Design the panel that closes the rear of a chest of drawers and stops it leaning sideways under 267 N at the top. We need 2,000 a year.

Heights are from the case's underside, widths from its middle.
- The case is 1,090 high. The rear posts have rebates 30 wide and 16 deep; their shoulders are 886 apart.
- Three cross rails, 18 high and centred at 9, 893 and 1081, lie level with the rebates' floors.
- From 18 to 390 the rebates' floors are cut away for steel bars, so the posts offer no wood there.
- Two wall-restraint brackets sit on the panel's rear at ±203, height 1081. Each is held by a 4 mm wood screw that must reach the rail. Brackets and straps need 9.6 mm behind the panel, within the rebate.

The panel faces a wall, so its looks matter little.

Depth comes first: a 16 mm rebate less 9.6 mm for the restraint leaves 6.4, so I use 6 mm MDF. It is 885 × 1,089 mm, which leaves 0.5 mm at each edge.

As a brace it is lightly loaded. 267 N at 1.09 m is 291 Nm. The screw rows on the posts are 856 mm apart, so each row takes 340 N, or 85 N on each of its four screws, before the rails help.

Those rows have screws at 410, 620, 830 and 1040, all above the cut-away part of the posts. Twelve more go into the rails, four to each, at 125 and 375 mm either side of the middle. All twenty are 3 × 25, countersunk flush.

Two plain 4.5 mm holes at ±203 let the brackets' screws pass into the top rail, so the rail takes the strap's pull and not the thin sheet. The panel is sawn, drilled on the router and painted.

The model, in CadQuery:

```python
"""Back."""

import cadquery as cq

CASE_W = 950
POST_W = 62
RAIL_T = 18
WIDE_H, SMALL_H = 203, 170  # drawer openings
WIDE_ROWS = 4
WIDE_W = CASE_W - 2 * POST_W
SILL_Z = [RAIL_T + row * (WIDE_H + RAIL_T) for row in range(WIDE_ROWS + 1)]
CASE_H = SILL_Z[-1] + SMALL_H + RAIL_T
RAIL_Z = [z - RAIL_T / 2 for z in SILL_Z + [CASE_H]]
REAR_RAIL_Z = [RAIL_Z[0], RAIL_Z[-2], RAIL_Z[-1]]
BACK_T = 6
BACK_REBATE = 30
BACK_W = WIDE_W + 2 * BACK_REBATE - 1
ROOM = 1
TOP_SCREW_HOLE = 4.5
BACK_SCREW_D, BACK_SCREW_HOLE = 3, 3.5
BACK_SCREW_X, BACK_SCREW_Z = [-375, -125, 125, 375], [410, 620, 830, 1040]
STUD_PITCH = 406  # 16 in


def pair(middle, spread):
    return [middle - spread / 2, middle + spread / 2]


STRAP_X = pair(0, STUD_PITCH)
POST_SCREW_X = pair(0, WIDE_W + BACK_REBATE)
BACK_SCREWS = [(x, z) for x in POST_SCREW_X for z in BACK_SCREW_Z] + [(x, z) for x in BACK_SCREW_X for z in REAR_RAIL_Z]

# The ZX workplane looks to the rear; its local coordinates are (z, x)
result = (
    cq.Workplane("ZX")
    .moveTo(CASE_H / 2, 0)
    .rect(CASE_H - ROOM, BACK_W)
    .extrude(-BACK_T)
    .pushPoints([(z, x) for x, z in BACK_SCREWS])
    .cskHole(BACK_SCREW_HOLE, 2 * BACK_SCREW_D, 90)
    .pushPoints([(RAIL_Z[-1], x) for x in STRAP_X])
    .hole(TOP_SCREW_HOLE)
)
```
